160 a year are needed of a small anchor that holds a corner lidar's bracket to the steel cage of a bus. The datum is the front face of a 50 mm wide steel hoop, which is to carry the anchor; heights are from the road. The bracket is held by two M6 screws, 18 mm ahead of that face at heights of 1,080 and 1,193, and nobody can reach behind them once the cabin is lined. The lidar's cable passes 15 ahead at 1,130, in a rubber bung made for a 16 mm hole. Lidar and bracket weigh about 1.3 kg, centred 117 ahead and 84 outboard, and shake with 5 g. The skin is 16 mm outboard of the anchor.

Since nobody can hold a nut behind it, the anchor has to carry the threads itself. A flat plate of S235, 6.35 mm thick, gives M6 six full turns. It is laser-cut with all its holes and then tapped, and it welds readily to the hoop.

Strength hardly matters. At 5 g the lidar and bracket pull with 64 N. At 117 mm that is 7.5 N m in the plane of a plate 149 mm high, less than 1 MPa, and the 5.4 N m of twist adds about 3. Shaken sideways, the plate bends with about 7 MPa.

The plate is 37 mm wide, which leaves 19 mm beyond the screws. It reaches 18 mm above and below them, and its whole long edge can be welded. The 16 mm cable hole lies between the screws, with 7 mm of steel left toward the weld.

CAD program (FreeCAD, mm):

```python
"""Lidar plate, drawn lying flat: x is measured from the middle of the bus, with ahead toward -x and the hoop's front face at x = -2075; y is the height above the road."""

import FreeCAD as App
import Part
from FreeCAD import Vector

LOOM_HOLE = 16


def holes(d, *points):
    return [disc(d, *p) for p in points]


def plate(face, thickness, *cutouts):
    """A flat piece on z = 0, less its holes."""
    up = Vector(0, 0, thickness)
    return face.extrude(up).cut([cutout.extrude(up) for cutout in cutouts])


def disc(d, u, v):
    return Part.Face(Part.Wire(Part.makeCircle(d / 2, Vector(u, v, 0))))


def panel(u, v):
    corners = [(u[0], v[0]), (u[1], v[0]), (u[1], v[1]), (u[0], v[1]), (u[0], v[0])]
    return Part.Face(Part.makePolygon([Vector(x, y, 0) for x, y in corners]))


LIDAR_LEAD = (-2090, 1130)  # x, y of the corner lidar's cable hole
LIDAR_STUDS = [(-2093, 1080), (-2093, 1193)]  # x, y of the screws that hold its bracket to the cage
HOOP = (40, 50, 3)
PLATE_T = 6.35
SCREEN_HOOP = 2050


def make_lidar_plate():
    return plate(panel((-SCREEN_HOOP - 62, -SCREEN_HOOP - HOOP[1] / 2), (1062, 1211)), PLATE_T, *holes(6, *LIDAR_STUDS), disc(LOOM_HOLE, *LIDAR_LEAD))


result = make_lidar_plate()
Part.show(result)
```
